A 15 g toy beetle is shaken by a spinning weight, 0.43 N at 150 turns a second, and must shuffle forward (toward -y) on ten soft feet. Design the feet.

All in mm from table and waist. The belly has ten holes: x ±5 at y -8.2, and x ±6.1 at y 5.4, 12.2, 19 and 25.8. Each is 3.5 wide at z 5.4, 4.0 at z 7.8, then countersunk to 4.4 at z 8.4, where a flat land begins. Ribs of the covers come down over the holes to z 10.4 and can press on the feet.

Keep clear of three things: a post 3.7 thick at (0, -8.8); the motor and its weight, within x ±3 from y 6 to 22, down to z 9.2; and the waist's walls at y -1, 5.6 apart. 200,000 toys a year, fitted by hand from inside.

Ten loose feet would be two million placings a year, so I join them in one injection moulding of TPE, about 65 Shore A.

The pegs lean 12 degrees with their tips to the rear, so each downward push sends the toy forward. They taper from 2.6 to 2.2 mm. I estimate 9 N/mm for all ten sliding and 19 sticking, which on 15 g puts the bounce at about 120 to 180 Hz, around the weight's 150. This needs testing.

Each peg hangs from a 5.4 mm disc, 1.6 mm thick, on the land, and a cone below it centres the peg in its countersink. A pip on top reaches z 10.7, so the ribs squeeze it by 0.3 mm.

Links follow the two rows and leave the middle open for the motor. Straight links would be 13.5 mm across at the waist, so there they join into one and fork again on both sides, past the post. The web's edges lean too: the piece leaves its tilted mould, and enters the belly, along the pegs.

The part in CadQuery (millimetres):

```python
"""Peg insert."""

import math
import cadquery as cq

PEG_D, PEG_TIP_D, PEG_HOLE_D = 2.6, 2.2, 3.5
PEG_LEAN = 12  # degrees rearward
PEG_FRONT = (5, -8.2)
PEG_ROW_X, PEG_ROW_Y, PEG_PITCH = 6.1, 5.4, 6.8
PEG_HOLE_Z, PEG_HOLE_FLARE = 5.4, 6  # height of the hole's outer edge, and its draft
PEG_CENTRED_Z = 5.1  # a peg crosses its hole's axis at the hole's mouth, which leaves more room behind it, where it swings
WEB_Z, WEB_T, WEB_D, WEB_W = 8.4, 1.6, 5.4, 2.4  # a disc on each peg, and the links between them
WEB_FORKS = ((0, -2.5), (0, 2))
COLLAR_D, COLLAR_H = 4.4, 0.6  # a cone under each disc centres the peg in its own hole
PIP_D = 2
PIP_H = 0.7
PEGS = [(s * x, y) for x, y in [PEG_FRONT, *((PEG_ROW_X, PEG_ROW_Y + k * PEG_PITCH) for k in range(4))] for s in (1, -1)]
ROOT_Z = WEB_Z - COLLAR_H
ROOTS = [(x, y - (ROOT_Z - PEG_CENTRED_Z) * math.tan(math.radians(PEG_LEAN))) for x, y in PEGS]
PEG_WAY = cq.Vector(0, -math.sin(math.radians(PEG_LEAN)), math.cos(math.radians(PEG_LEAN)))  # from a peg's tip to its root


def hole_radius(z):
    return PEG_HOLE_D / 2 + (z - PEG_HOLE_Z) * math.tan(math.radians(PEG_HOLE_FLARE))


def web_outline(links=()):
    """The web in plan: a disc on each peg, a link along each row, and any further links."""
    outline = cq.Sketch().push(PEGS).circle(WEB_D / 2).reset()
    for (ax, ay), (bx, by) in (*zip(PEGS[2:4], PEGS[-2:]), *links):
        angle = math.degrees(math.atan2(by - ay, bx - ax))
        outline = (
            outline.push([((ax + bx) / 2, (ay + by) / 2)])
            .rect(math.hypot(bx - ax, by - ay), WEB_W, angle)
            .reset()
        )
    return outline.clean()


def make_peg_insert():
    tip = PEG_TIP_D / 2
    length = (ROOT_Z - tip) / PEG_WAY.z
    peg = (
        cq.Workplane("XZ")
        .moveTo(0, -length - tip)
        .lineTo(0, 0.5)
        .lineTo(PEG_D / 2, 0.5)
        .lineTo(tip, -length)
        .threePointArc((tip * math.sqrt(0.5), -length - tip * math.sqrt(0.5)), (0, -length - tip))
        .close()
        .revolve(360, (0, 0, 0), (0, 1, 0))
        .val()
    )

    # The web forks on both sides of the waist. Its edges lean with the pegs, so it leaves the mould and enters the belly along them
    before, behind = WEB_FORKS
    links = [(before, behind), *((before, at) for at in PEGS[:2]), *((behind, at) for at in PEGS[2:4]), PEGS[-2:]]
    outline = web_outline(links).faces().val().moved(cq.Location((0, 0, WEB_Z)))
    web = cq.Solid.extrudeLinear(outline, PEG_WAY * (WEB_T / PEG_WAY.z))

    collar = cq.Solid.makeCone(hole_radius(ROOT_Z), COLLAR_D / 2, COLLAR_H)
    collars = (
        cq.Workplane("XY", origin=(0, 0, ROOT_Z))
        .pushPoints(PEGS)
        .eachpoint(lambda loc: collar.moved(loc), True)
    )
    pip = cq.Solid.makeCone(PIP_D / 2 + 0.2, PIP_D / 2, PIP_H)
    pips = (
        cq.Workplane("XY", origin=(0, 0, WEB_Z + WEB_T))
        .pushPoints(ROOTS)
        .eachpoint(lambda loc: pip.moved(loc), True)
    )
    lean = cq.Location((0, 0, 0), (1, 0, 0), PEG_LEAN)
    pegs = (
        cq.Workplane("XY", origin=(0, 0, ROOT_Z))
        .pushPoints(ROOTS)
        .eachpoint(lambda loc: peg.moved(loc * lean), True)
    )
    return cq.Workplane(obj=web).union(collars).union(pips).union(pegs)


result = make_peg_insert()
```
